- Spreads vacuum from one filter to four groups of suction cups on a moving gripper, so every gram is lifted each cycle.
- Datum: the middle of its length. All ports look to the same side.
- Four fittings, M16 × 1.5, at −620, −400, 400 and 620 mm.
- One filter, M22 × 1.5 with an 18 mm bore, at 40 mm; one vacuum switch, M10 × 1, at −694 mm. Fittings and filter screw in 8 mm deep and seal with O-rings on a flat face.
- A 6 mm plate closes and carries each end; the plates' outer faces are 1,560 mm apart.
- The supply hose has a 32 mm outside diameter.
- Up to 220 mbar of vacuum, with wood dust. Room: 60 × 60 mm.
- 30 a year.

The pipe is also its own bracket, since it spans between its two end plates: 1,560 − 12 = 1,548 mm. A round tube would need a welded boss at each of six ports. I use a square aluminium profile, 40 × 40 mm, with one wall thicker than the others.

That wall is 10 mm, which holds the full 8 mm of each thread and gives the O-rings a flat face. The other three are 4 mm; vacuum loads them hardly at all, and weight matters more. The passage left is 26 × 32 mm, about 830 mm², roughly the area of the hose over its outside, so the passage does not throttle it. The filter's port does: the neck that screws into it has an 18 mm bore, about 250 mm², less than a third of that. This costs little vacuum on a tight panel, where hardly any air flows, and more on a leaky board.

The profile is sawn to length. Its ports are tapped after the ends are welded on, all from one side in one setting. 6063 welds well and does not rust when damp dust settles in it.

CAD program (CadQuery, mm):

```python
"""Manifold. A profile along z, with a thick wall for the ports toward +x."""

import cadquery as cq

CROSS = (40, 80)  # profile: width, height
CROSS_Y = 800
MANIFOLD = (40, 40, 4, 10)  # profile: width, height, wall, wall at the ports
MANIFOLD_END = (100, 40, 6)  # end plate: width, height without the 6 that it stands out above and below, thickness
MANIFOLD_BORE_X = (MANIFOLD[2] - MANIFOLD[3]) / 2
ZONE_YS = (-620, -400, 400, 620)
FILTER_Y = 40
PORT_M = 16  # M16 x 1.5
FILTER_M = 22  # M22 x 1.5


half, (w, h, wall, port) = CROSS_Y - CROSS[0] / 2 - MANIFOLD_END[2], MANIFOLD
bore = (
    cq.Workplane("XY")
    .box(w - wall - port, h - 2 * wall, 2 * half)
    .edges("|Z")
    .fillet(2)
    .translate((MANIFOLD_BORE_X, 0, 0))
)
port_face = cq.Workplane("YZ", origin=(w / 2, 0, 0))

result = (
    cq.Workplane("XY")
    .box(w, h, 2 * half)
    .edges("|Z")
    .fillet(3)
    .cut(bore)
    .copyWorkplane(port_face)
    .pushPoints([(0, z) for z in ZONE_YS])
    .circle(PORT_M / 2)
    .cutBlind(-port)
    .copyWorkplane(port_face)
    .pushPoints([(0, FILTER_Y)])
    .circle(FILTER_M / 2)
    .cutBlind(-port)
    .copyWorkplane(port_face)
    .pushPoints([(0, 80 - half)])
    .circle(10 / 2)
    .cutBlind(-port)
)
```
